A small video camera looks out of the open end of a level steel tube on top of a robot's mast. Something has to hold it there and close the tube.

- Tube: 40 mm square outside, 2 mm wall, outer corner radius 3 mm.
- Camera: 19 x 19 mm and 16 deep, 9 g. Its M12 lens barrel sticks out 12 mm in front and takes a lock ring 3 mm thick.
- The camera looks along the tube's axis; its cable leaves at the back, inside the tube.
- One 3.5 x 9.5 tapping screw comes through the tube's underside, 10 mm behind the mouth. Its tip must not touch the camera.
- Sun, rain and vibration.
- 30 pieces a year, and the camera type may change.

With 30 a year and a camera that may change, I print it: no tool, and a new pocket is a quick edit. ASA withstands sun and rain.

It is a plug with a face. The face is 40 mm square and 3 mm thick, with the tube's 3 mm corners, and closes the mouth. Behind it a 35.6 mm square body goes 20 mm into the 36 mm bore, with its end chamfered to start easily.

The camera drops into a 19.6 mm square pocket from behind. Its barrel passes a 12.5 mm hole, and the lock ring clamps it against the face, with thread to spare in the 12 mm barrel. The pocket is open at the back for the cable.

That leaves walls 8 mm thick. The screw passes 2 mm of steel and then bites 7.3 mm into a 2.7 mm pilot hole, so it stops short of the camera. The part prints face down without supports.

CAD program (CadQuery, mm):

```python
"""Camera holder. A plug for the mast head's front mouth; its face lies on z = 0."""

import cadquery as cq

TUBE_H = 40
TUBE_WALL = 2
TUBE_R = 3
HEAD_Y = (-80, 16)
CAMERA_SCREW_Y = 6
HOLDER_DEPTH = 20
HOLDER_FACE = 3
PLUG = TUBE_H - 2 * TUBE_WALL - 0.4

plug = (
    cq.Workplane("XY", origin=(0, 0, HOLDER_FACE))
    .rect(PLUG, PLUG)
    .extrude(HOLDER_DEPTH)
    .edges("|Z")
    .fillet(2)
    .faces(">Z")
    .edges()
    .chamfer(1)
)

screw_hole = (
    cq.Workplane("XZ", origin=(0, 0, HOLDER_FACE + HEAD_Y[1] - CAMERA_SCREW_Y))
    .circle(2.7 / 2)
    .extrude(TUBE_H)
)

holder = (
    cq.Workplane("XY")
    .rect(TUBE_H, TUBE_H)
    .extrude(HOLDER_FACE)
    .edges("|Z")
    .fillet(TUBE_R)
    .union(plug)
    .faces(">Z")
    .workplane(origin=(0, 0, 0))
    .rect(2 * 9.8, 2 * 9.8)
    .cutBlind(-HOLDER_DEPTH)
    .faces(">Z")
    .workplane(origin=(0, 0, 0))
    .hole(12.5)
    .cut(screw_hole)
)

result = holder
```
